This tub collects the air from a suction fan and sends it out toward +y. All sizes in millimetres from the fan's axis, with z measured from the glass.

- Impeller: 64 across, turning anticlockwise seen from above at 25,000 rpm, 8 l/s. Its underside is at z 13.6 near the rim. Round its eye, 29.2 wide, a collar reaches down to z 12.8.
- Lid: its joint face lies at z 25.2, with screw holes at (12.0, 36.9), (-25.8, 30.8), (-14.8, -40.6) and (29.3, -33.7). It is 2 thick, and the tub hangs from it by tapping screws 2.9 x 9.5.
- Below: a foam ring, 42 outside, 32 inside and 3 thick, lies on a seat at z 8.2 and must seal. Floor ribs reach z 9.7.
- Beside: track housings at x ±44.4.
- The air is damp. 30,000 a year.

Between ribs and lid there are 15.5 mm of height, and the tub uses 15 of them: a 2 mm floor from z 10.2, then 13 mm for the air. The underside squeezes the foam ring from 3 to 2 mm.

The wall is a spiral of three tangent arcs that follows the rotation. Its gap to the impeller grows from about 2 mm at the tongue to 4.5, 7 and 9.5 mm, quarter by quarter. The outlet is 24.5 x 13 mm, so 8 l/s leaves at 25 m/s. With its 2 mm wall the outlet side ends at x 43.5, just inside the track housing.

A lip round the 25.6 mm inlet reaches up into the impeller's eye. It leaves 0.5 mm all round and overlaps the collar by 1.4 mm, which limits the air that leaks back.

ABS is enough for a few kilopascals. Spiral and four screw bosses open toward the lid, with draft, so the mould needs no side core.

The part in CadQuery (millimetres):

```python
"""Fan volute."""

import math
import cadquery as cq

RIB_DRAFT = 0.5
PILOT = 2.3
BOSS = 6.2
VOLUTE_Z, LID_Z, FAN_WALL, EYE_D, VOLUTE_BOSS = 10.2, 25.2, 2, 25.6, 9
VOLUTE_ARCS, TONGUE_X, OUTLET_Y = [((-1, -1), 35.5), ((1.5, -1), 38), ((1.5, 1), 40)], 17, 42
VOLUTE_SCREWS = [(38.8, 72), (40.2, 130), (43.2, 250), (44.6, 311)]
SHROUD_Z = 14.2


def polar(radius, angle, centre=(0, 0)):
    return centre[0] + radius * math.cos(math.radians(angle)), centre[1] + radius * math.sin(math.radians(angle))


def lean(height, draft):
    return abs(height) * math.tan(math.radians(draft))


def cone(places, z0, z1, d0, d1):
    (z0, d0), (z1, d1) = sorted([(z0, d0), (z1, d1)])
    solid = cq.Solid.makeCone(d0 / 2, d1 / 2, z1 - z0)
    return cq.Workplane("XY", origin=(0, 0, z0)).pushPoints(places).eachpoint(lambda loc: solid.moved(loc), True)


def post(places, root, tip, d, draft=RIB_DRAFT):
    """Round posts that measure d at the tip."""
    return cone(places, root, tip, d + 2 * lean(tip - root, draft), d)


def bore(body, places, mouth, floor, d, draft, lead):
    """Cored holes that measure d at the mouth, with a lead-in chamfer."""
    body = body.cut(cone(places, mouth, floor, d, d - 2 * lean(floor - mouth, draft)))
    return body.cut(cone(places, mouth, mouth + math.copysign(2 * lead, floor - mouth), d + 2 * lead, d - 2 * lead))


def volute(z, grow, mouth=OUTLET_Y):
    """A spiral of three tangent arcs from the tongue round to the outlet."""
    (x, y), radius = VOLUTE_ARCS[0]
    angles = (math.degrees(math.acos((TONGUE_X - grow - x) / (radius + grow))), 180, 270, 360)
    sketch = cq.Workplane("XY", origin=(0, 0, z)).moveTo(*polar(radius + grow, angles[0], (x, y)))
    for (centre, r), a, b in zip(VOLUTE_ARCS, angles, angles[1:]):
        sketch = sketch.threePointArc(polar(r + grow, (a + b) / 2, centre), polar(r + grow, b, centre))
    return sketch.vLineTo(mouth).hLineTo(TONGUE_X - grow).close().val()


def volute_form(grow, floor, mouth=OUTLET_Y):
    inset = lean(LID_Z - floor, 1)
    sections = [volute(floor, grow - inset, mouth - inset), volute(LID_Z, grow, mouth)]
    return cq.Workplane(obj=cq.Solid.makeLoft(sections, True))


screws, floor = [polar(*screw) for screw in VOLUTE_SCREWS], VOLUTE_Z + FAN_WALL
tub = (
    volute_form(FAN_WALL, VOLUTE_Z)
    .union(post(screws, LID_Z, LID_Z - VOLUTE_BOSS, BOSS, 1))
    .cut(volute_form(0, floor, OUTLET_Y + 3))
)
tub = bore(tub, screws, LID_Z, LID_Z - VOLUTE_BOSS, PILOT, RIB_DRAFT, lead=0.3)

# The inlet's lip reaches into the shroud's eye
lip = cq.Workplane("XY", origin=(0, 0, floor)).circle((EYE_D + 2.6) / 2).extrude(SHROUD_Z - floor)
tub = bore(tub.union(lip), [(0, 0)], VOLUTE_Z, SHROUD_Z, EYE_D, 1, lead=0.8)

result = tub
```
